The formed ABS cover of a robot's drive, with walls 2.5 mm thick, is open at the front, and this panel closes that side. From the opening's lower left corner, seen from inside the cover, it is 450 mm wide and 225 mm high, with side walls that lean in by 3° and an upper left side that leans in further from 114 mm up; a fixed beam comes out through it from x = 270 to 390 mm and z = 28 to 200 mm, with a belt beside it from x = 260 mm, and a 3 mm switch cable comes up from below at x = 243 mm and goes in through the opening. Cover and panel lift straight up together for service, drive parts end 3.5 mm behind the opening, and the yearly need is 400.

Drive parts come within 3.5 mm of the opening, so the panel must lie wholly outside it. A flat sheet glued to the cover's edge does that. I choose ABS like the cover, so that the two bond well and expand alike.

The sheet is 3 mm thick and routed to the cover's own outline; a laser would melt the edge of ABS and give off poisonous fumes. It needs no forming tool, and it joins the 2.5 mm edge through a 0.1 mm glue line.

The cover lifts off over a beam that stays, so the cut-out must be open at the bottom. It runs from x = 227 to 395 mm and up to z = 204 mm. That leaves 5 mm beside the beam, 4 mm above it and 33 mm beside the belt, where the switch cable goes in 14.5 mm from the cut-out's edge. A strip 21 mm high remains over the beam and ties the two sides together. The cut-out's corners have 4 mm radii.

The part in build123d (millimetres):

```python
"""Dome panel: the sheet that closes the front of the cover, which is called the dome here.

The opening's lower left corner is at x = -143, y = 24, z = 41; y points out of the cover and z up.
"""

import math
from functools import cache
from build123d import *

X = Vector(1, 0, 0)
Y = Vector(0, 1, 0)
CUT = Mode.SUBTRACT
DOME_X, DOME_Y, DOME_RIM, DOME_CREASE, DOME_TOP = (-143, 307), (-278, 24), 41, 140, 266
DOME_DRAFT = 3
DOME_R = 14
DOME_CORNER = 42
PANEL_T, GLUE_LINE, PANEL_NOTCH = 3, 0.1, (84, 252, 245)


def block(xs, ys, zs, mode=Mode.ADD):
    """A box between two values on each axis."""
    with Locations((sum(xs) / 2, sum(ys) / 2, sum(zs) / 2)):
        Box(abs(xs[1] - xs[0]), abs(ys[1] - ys[0]), abs(zs[1] - zs[0]), mode=mode)


def about(middle, size):
    return (middle - size / 2, middle + size / 2)


def outline(plane, corners):
    """A sketch through corners (u, v) or (u, v, radius)."""
    with BuildSketch() as sketch:
        Polygon(*[corner[:2] for corner in corners], align=None)
        for corner in corners:
            if len(corner) > 2:
                fillet(sketch.vertices().sort_by_distance((*corner[:2], 0))[0], corner[2])
    return plane * sketch.sketch


def rounded(us, vs, radius):
    return [(us[0], vs[0], radius), (us[1], vs[0], radius), (us[1], vs[1], radius), (us[0], vs[1], radius)]


def prism(axis, span, corners, mode=Mode.ADD):
    """An outline across the axis, extruded between two values on it."""
    plane = Plane.YZ if axis is X else Plane.XZ if axis is Y else Plane.XY
    extrude(Pos(axis * span[0]) * outline(plane, corners), amount=span[1] - span[0], dir=axis, mode=mode)


def dome_wall(side, z, inset):
    """x of the dome's left (0) or right (1) wall, so far inside its skin."""
    draft = math.radians(DOME_DRAFT)
    return DOME_X[side] + (-1 if side else 1) * ((z - DOME_RIM) * math.tan(draft) + inset / math.cos(draft))


@cache
def dome_form(inset, front=DOME_Y[1], bottom=DOME_RIM):
    """The dome as a solid, so far inside its skin: leaning walls up to a crease, a crowned back, and one corner taken off."""
    lean, low, far = math.tan(math.radians(DOME_DRAFT)), DOME_RIM - 60, DOME_Y[1] + 120
    back = lambda z: DOME_Y[0] + (z - DOME_RIM) * lean
    with BuildSketch(Plane.YZ) as side_view:
        with BuildLine():
            Polyline((-30, DOME_TOP), (far, DOME_TOP), (far, low), (back(low), low), (back(DOME_CREASE), DOME_CREASE))
            TangentArc((-30, DOME_TOP), (back(DOME_CREASE), DOME_CREASE), tangent=(-1, 0))
        make_face()
        if inset:
            offset(amount=-inset, kind=Kind.INTERSECTION)
    with BuildSketch(Plane.XZ) as rear_view:
        crease, top = DOME_CREASE + 15, DOME_TOP + 30
        Polygon((dome_wall(0, low, 0), low), (dome_wall(1, low, 0), low), (dome_wall(1, top, 0), top), (dome_wall(0, crease, 0) + 32, top), (dome_wall(0, crease, 0), crease), align=None)
        if inset:
            offset(amount=-inset, kind=Kind.INTERSECTION)
    out = Vector(1, -1, 0.1).normalized()
    with BuildPart() as form:
        extrude(side_view.sketch, amount=400, both=True)
        extrude(rear_view.sketch, amount=400, both=True, mode=Mode.INTERSECT)
        split(bisect_by=Plane(Vector(DOME_X[1] - DOME_CORNER, DOME_Y[0], DOME_RIM) - out * inset, z_dir=out), keep=Keep.BOTTOM)
        corners = [e for e in form.edges() if e.center().Z > low + 10 and e.center().Y < far - 10 and (e.bounding_box().size.X < 100 or e.center().Z < DOME_CREASE + 10)]
        fillet(corners, DOME_R - inset)
        block((-400, 400), (-400, front), (bottom, 400), Mode.INTERSECT)
    return form.part


with BuildPart() as panel:
    extrude(Pos(Y * GLUE_LINE) * dome_form(0).faces().sort_by(Axis.Y)[-1], amount=PANEL_T, dir=Y)
    prism(Y, about(DOME_Y[1], 4 * PANEL_T), rounded(PANEL_NOTCH[:2], (0, PANEL_NOTCH[2]), 4), CUT)

result = panel.part
```
